Under the vehicle's bow hangs a sonar transducer that must survive being set down on deck. This part is the base of its guard and also holds the transducer's foot against the hull. Forty a year, in sea water.

The datum is the transducer's centre; x runs forward, and radii and angles are about the hull's axis.

- Foot: outer radius 98.25 mm, from x -50 to 46, 21° to each side. It has 4.5 mm holes at x ±32, 15° to each side, over M4 threads in the hull.
- Transducer body: 44 mm in diameter, standing through the middle.
- Guard rods of 6.35 mm diameter land at x -42, 28 mm to each side, and at x 39 on the centre line. They will be welded on, and press inward with up to 280 N.
- A fairing 38 mm wide covers the aft half, down to radius 100.8.

Nothing may touch the transducer's body.

The rods are welded on and the whole guard stays wet, so the plate is 316 stainless. It is laser-cut from 2.28 mm sheet, rolled to 98.25 mm inside radius and then drilled in a jig. Its outer face lies at radius 100.53, just under the fairing.

Its outline covers the transducer's foot exactly, so the four screws clamp the foot over its full length and width. The holes are 4.5 mm, at the foot's own positions.

A window 47 mm long and 13.5° to each side surrounds the 44 mm body. It leaves 1.5 mm at the ends and about 0.9 mm at the sides.

That window leaves strips of 26.5 mm aft and 22.5 mm forward. Each rod lands wholly on a strip, and the aft rods keep about 3 mm from the screw heads. The inward load passes through the strips and the foot into the hull. Tumbling removes burrs; the plate is passivated after welding.

The part in build123d (millimetres):

```python
"""Guard plate, drawn upside down: X runs along the hull's axis, and Z points outward, which is down on the vehicle."""

import math
from collections import namedtuple
from build123d import *

TOP = 90
HULL_R = 95.25
CHIN_FOOT = (-50, 46)
CHIN_FOOT_T = 3
CHIN_HALF = 21
CHIN_SCREWS = (32, 15)
GUARD_WINDOW = (47, 13.5)
SHEET = 2.28
Via = namedtuple("Via", "x r")  # in a turned outline: an arc runs through this point


def sin(a):
    return math.sin(math.radians(a))


def cos(a):
    return math.cos(math.radians(a))


def tan(a):
    return math.tan(math.radians(a))


def polar(x, angle, r):
    return (x, r * cos(angle), r * sin(angle))


def grid(spacing, x=0, y=0):
    return [(x + i * spacing[0] / 2, y + j * spacing[1] / 2) for i in ((-1, 1) if spacing[0] else (0,)) for j in ((-1, 1) if spacing[1] else (0,))]


def half_section(points):
    with BuildSketch() as sketch:
        with BuildLine():
            ring = [*points, points[0]]
            for k, (a, b) in enumerate(zip(ring, ring[1:])):
                if isinstance(b, Via):
                    ThreePointArc(tuple(a), tuple(b), tuple(ring[k + 2]))
                elif not isinstance(a, Via) and math.dist(a, b) > 1e-6:
                    Line(a, b)
        make_face()
    return sketch.sketch


def hole(at, along, d, depth, **more):
    return {"at": list(at), "along": list(along), "d": d, "depth": depth, **more}


def inward(x, angle, r=HULL_R):
    return polar(x, angle, r), polar(0, angle, -1)


def drill(holes):
    """Cuts drilled, tapped, reamed and countersunk holes, with the drill's point."""
    bits = []
    for h in holes:
        r, depth = h.get("ream", h["d"]) / 2, h["depth"]
        mouth = [(h["countersink"] / 2, 0), (r, h["countersink"] / 2 - r)] if "countersink" in h else [(h.get("tap", 2 * r) / 2, 0)]
        thread = [(h["tap"] / 2, h["tap_depth"]), (r, h["tap_depth"])] if "tap" in h else []
        outline = [(0, -0.4), (mouth[0][0], -0.4), *mouth, *thread, (r, depth), (0, depth if h.get("flat") else depth + r / tan(59))]
        bit = Solid.revolve(Face(Wire.make_polygon([(u, 0, w) for u, w in outline])), 360, Axis.Z)
        bits.append(bit.moved(Plane(h["at"], z_dir=h["along"]).location))
    add(bits, mode=Mode.SUBTRACT)


def about(size):
    return (-size / 2, size / 2)


def shell_segment(r, t, half, x, mode=Mode.ADD):
    """Part of a tube round the hull, half degrees to each side of the top."""
    revolve(Rot(TOP - half, 0, 0) * half_section([(x[0], r), (x[1], r), (x[1], r + t), (x[0], r + t)]), Axis.X, 2 * half, mode=mode)


PLATE_R = HULL_R + CHIN_FOOT_T
GUARD_SEAT = PLATE_R + SHEET
GUARD_HOLES = [hole(*inward(x, TOP + a, GUARD_SEAT), 4.5, 4) for x, a in grid([2 * v for v in CHIN_SCREWS])]

with BuildPart() as part:
    shell_segment(PLATE_R, SHEET, CHIN_HALF, CHIN_FOOT)
    shell_segment(PLATE_R - 1, SHEET + 2, GUARD_WINDOW[1], about(GUARD_WINDOW[0]), Mode.SUBTRACT)
    drill(GUARD_HOLES)

result = part.part
```
